- Holds a robot's fog mast upright and joins it to the pipe from the tank. Datum: the deck's upper face, on the mast's axis.
- Mast: PVC tube, 70 mm outside, 65 inside. It must pull out by hand, without tools, and leak neither fog nor condensate.
- Lower pipe: PVC, 70 mm outside, 60 inside, fixed for good; it comes up through a 74 mm hole in the deck.
- Deck: aluminium, 3 mm, with M4 nuts at the corners of a 65 mm square.
- A filler pipe stands 54 mm from the axis. There is 130 mm of free height.
- Load: 55 N sideways at the mast's head, 517 mm above the deck; more would tip the full robot.
- Condensate must run down freely.
- Chlorine and peroxide fog.
- One per robot, 300 a year.

The part is round, with grooves and steps inside, so it is turned from thick PVC tube. PVC stands the fog and can be cemented to the lower pipe.

The mast enters 52 mm, from the top at 84 mm down to a ledge at 32 mm. Two O-rings, 24 mm apart, seal it and grip it. Their grooves are 75 mm in diameter in a 70.4 mm bore, so 3 mm cord on a 70 mm mast is squeezed to 2.5 mm, or 17 %. That seals, yet lets the mast be pulled by hand. The ledge is 65 mm inside, level with the mast's bore, so condensate meets no step there, only the lower pipe's flat end, which stands 2.5 mm further in and over which it spills. Below it a 70.1 mm bore takes the cemented pipe.

The flange is 102 mm across and 8 mm thick, which clears the filler pipe by 3 mm. Its four 4.5 mm holes match the nuts. At the lower groove the wall is 3.5 mm; 55 N × 471 mm stresses it to only 1.6 MPa.

The part in build123d (millimetres):

```python
"""Mast socket."""

import math
from build123d import *

SOCKET_D, SOCKET_FLANGE, SOCKET_PCD, SOCKET_H, SOCKET_STOP = 82, 102, 92, 84, (26, 32)
SOCKET_FLANGE_T = 8
SEAL_Z, SEAL_GROOVE = (46, 70), (75, 4)  # O-rings 69.5 x 3
MAST_D = 70
CLEAR = {3: 3.4, 4: 4.5, 5: 5.5, 6: 6.6, 10: 10.2}  # holes that screws pass through
SIDES = (-1, 1)


def grid(w, d, x=0, y=0):
    return [(x + i * w / 2, y + j * d / 2) for j in SIDES for i in SIDES]


def turned(section):
    """A round piece from its half section (radius, z)."""
    with BuildPart() as piece:
        with BuildSketch(Plane.XZ):
            Polygon(*section, align=None)
        revolve(axis=Axis.Z)
    return piece.part


SOCKET_BOLTS = grid(SOCKET_PCD / math.sqrt(2), SOCKET_PCD / math.sqrt(2))

r, bonded, groove = MAST_D / 2 + 0.2, MAST_D / 2 + 0.05, SEAL_GROOVE[0] / 2
seals = [[(r, z + SEAL_GROOVE[1] / 2), (groove, z + SEAL_GROOVE[1] / 2), (groove, z - SEAL_GROOVE[1] / 2), (r, z - SEAL_GROOVE[1] / 2)] for z in SEAL_Z]
stop = [(r, SOCKET_STOP[1]), (r - 2.7, SOCKET_STOP[1]), (r - 2.7, SOCKET_STOP[0]), (bonded, SOCKET_STOP[0])]
outside = [(r + 1, 0), (SOCKET_FLANGE / 2, 0), (SOCKET_FLANGE / 2, SOCKET_FLANGE_T), (SOCKET_D / 2, SOCKET_FLANGE_T), (SOCKET_D / 2, SOCKET_H), (r + 1, SOCKET_H), (r, SOCKET_H - 2)]
with BuildPart() as socket:
    add(turned([*outside, *seals[1], *seals[0], *stop, (bonded, 2)]))
    with Locations(*[(x, y, SOCKET_FLANGE_T) for x, y in SOCKET_BOLTS]):
        Hole(CLEAR[4] / 2, SOCKET_FLANGE_T)

result = socket.part
```
